- Upright plate inside a robot's pedestal, to which a dealer connects power, signals and air by hand. Datum: the middle of its bottom edge.
- The bottom edge is welded to the pedestal's foot, 64 mm from the turning axis. The plate faces a hand hole 116 square.
- Two heavy-duty connectors, size 16B: flange 43 x 114, body to pass 34 x 81, four M4 x 10 screws on 32 x 103 through a 4 mm flange.
- One air coupling with an M20 x 1.5 thread and a hexagon 24 across flats.
- One M6 earth screw.
- Room: a stop dog sweeps round outside a radius of 135 from the axis, its lower end 125 above the foot. The plugs, 94 high, stand out 104 from the plate's face and must pass below it.
- Load: about 100 N of push or pull on a plug.
- Quantity: 120 a year.

Everything must be reached through one small opening, so both connectors stand side by side with the air coupling and the earth screw between them. With the connectors at ±50 mm, 57 mm stay free between their flanges, enough for the 24 mm hexagon at 25 above the middle and the earth screw at 30 below it.

The plate is 170 x 120 mm. The 114 mm flanges keep 3 mm at top and bottom, and the corners stay within 111 mm of the axis, inside the dog's sweep. The plugs reach out under the dog; their tops, 107 mm above the foot, clear it by 18 mm.

It is laser-cut from S235, which can be welded straight to the foot. The fillet has a leg of 4 mm and runs along the back only: in front, one with a leg over 3 mm would keep the connectors' flanges off the plate. At the back it ends 2.5 mm below the lowest screw holes. The windows are 35 x 82. A thickness of 6 mm matches what an M4 x 10 has left after the flange, so the screws need no nuts, which nobody could hold behind the plate. A 100 N push at 60 mm height bends it with 7 MPa at the windows' lower edge, and the fillet's throat of 2.8 mm with 27 MPa.

The part in build123d (millimetres):

```python
"""Bulkhead, lying flat. The origin is the middle of its back face, 60 mm above the brief's datum; y is up, and z points to the hand hole.
The weld to the foot runs along the back only; in front it would keep the connectors' flanges off the plate."""

from build123d import *

def grid(xs, ys):
    return [(x, y) for x in xs for y in ys]


def both(size, middle=0):
    return (middle - size, middle + size)


def shifted(points, dx, dy=0):
    return [(x + dx, y + dy) for x, y in points]


BULKHEAD = (170, 120, 6)
AIR_INLET = (0, 25)
INLET_EARTH = (0, -30)
CONNECTORS, CONNECTOR_CUT, CONNECTOR_SCREWS = grid(both(50), [0]), (35, 82), grid(both(16), both(51.5))  # heavy-duty connectors of size 16B


def on_top(z, points):
    return Locations(*[(x, y, z) for x, y in points])


BULKHEAD_SCREWS = [p for x, y in CONNECTORS for p in shifted(CONNECTOR_SCREWS, x, y)]

with BuildPart() as bulkhead:
    with BuildSketch():
        Rectangle(*BULKHEAD[:2])
        with Locations(*CONNECTORS):
            RectangleRounded(*CONNECTOR_CUT, 3, mode=Mode.SUBTRACT)
    extrude(amount=BULKHEAD[2])
    for m, points in ((4, BULKHEAD_SCREWS), (6, [INLET_EARTH]), (20, [AIR_INLET])):
        with on_top(BULKHEAD[2], points):
            Hole(m / 2)

result = bulkhead.part
```
